- Part of a clamp that joins a plain Ø14 shaft to a thin drive leaf in a vacuum robot.
- Datum: shaft axis; heights z from the arm's lower face.
- Bush: slit bronze, with a cone of 10° half angle, Ø18.5 at z 21.5 and narrower above. Its Ø32 flange has its top at z 20.5 and must be free to rise a little.
- Leaf: 1 mm steel, underside at z 27.5, centre hole Ø18.7.
- Four M3 screws on Ø25, at 45° and every 90°, pass down through the leaf into threads in the bush. Each pulls about 1,000 N.
- Screw heads of Ø5.5 must pass on a Ø40 circle round it.
- Torque: 4 N m either way; it must hold at least twice that, without backlash.
- It must come apart again for service.
- One per robot arm; 200 a year.

This piece squeezes the bush and clamps the leaf with the same four screws. It is a ring of 303 stainless, 6 mm high, with the bush's 10° cone as its bore. Its lower face is at z 21.5, 1 mm above the bush's flange, so the cone tightens before the two faces can meet.

On top, a Ø18.5 neck, 1 mm high, centres the leaf. The leaf is held by friction on the flat round it: 4 × 1,000 N × 0.2 × 12.5 mm = 10 N m, two and a half times the working torque, with no key to wear loose. The 0.2 needs a dry joint, so leaf and flat are degreased and kept clear of the cone's grease: at 0.1 they would hold only 5 N m, short of the 8 needed.

Outside it is Ø32. That leaves 1.25 mm to the screw heads that pass on Ø40, and 1.8 mm of wall outside the four 3.4 mm holes.

Cone and neck must run true to each other, so both are turned in one chucking, and the holes are drilled afterwards. With grease on the cone, 10° is steep enough for a tap to free it.

The part in CadQuery (millimetres):

```python
"""Drive socket."""

import math
import cadquery as cq

EDGE = 0.3
M3 = 3
CLEAR = {M3: 3.4}
TAPER_ANGLE = 10
TAPER_D = 18.5
SOCKET_D, SOCKET_Z, SOCKET_PILOT_D = 32, 21.5, 18.5  # slim enough for the screw heads on the Ø40 circle to pass
SOCKET_BC, SOCKET_SCREWS, SOCKET_SCREW_ANGLE = 25, 4, 45
LEAF_Z = 27.5
LEAF_T = 1
LEAF_TOP = LEAF_Z + LEAF_T


def taper_at(z):
    """The diameter of the coupling's cone at height z."""
    return TAPER_D - 2 * (z - SOCKET_Z) * math.tan(math.radians(TAPER_ANGLE))


SOCKET_SECTION = [
    (TAPER_D / 2, SOCKET_Z),
    (SOCKET_D / 2 - EDGE, SOCKET_Z),
    (SOCKET_D / 2, SOCKET_Z + EDGE),
    (SOCKET_D / 2, LEAF_Z - EDGE),
    (SOCKET_D / 2 - EDGE, LEAF_Z),
    (SOCKET_PILOT_D / 2, LEAF_Z),
    (SOCKET_PILOT_D / 2, LEAF_TOP - EDGE),
    (SOCKET_PILOT_D / 2 - EDGE, LEAF_TOP),
    (taper_at(LEAF_TOP) / 2, LEAF_TOP),
]

socket = (
    cq.Workplane("XZ")
    .polyline(SOCKET_SECTION)
    .close()
    .revolve(360, (0, 0, 0), (0, 1, 0))
    .copyWorkplane(cq.Workplane("XY", origin=(0, 0, LEAF_Z)))
    .polarArray(SOCKET_BC / 2, SOCKET_SCREW_ANGLE, 360, SOCKET_SCREWS)
    .hole(CLEAR[M3])
)

result = socket
```
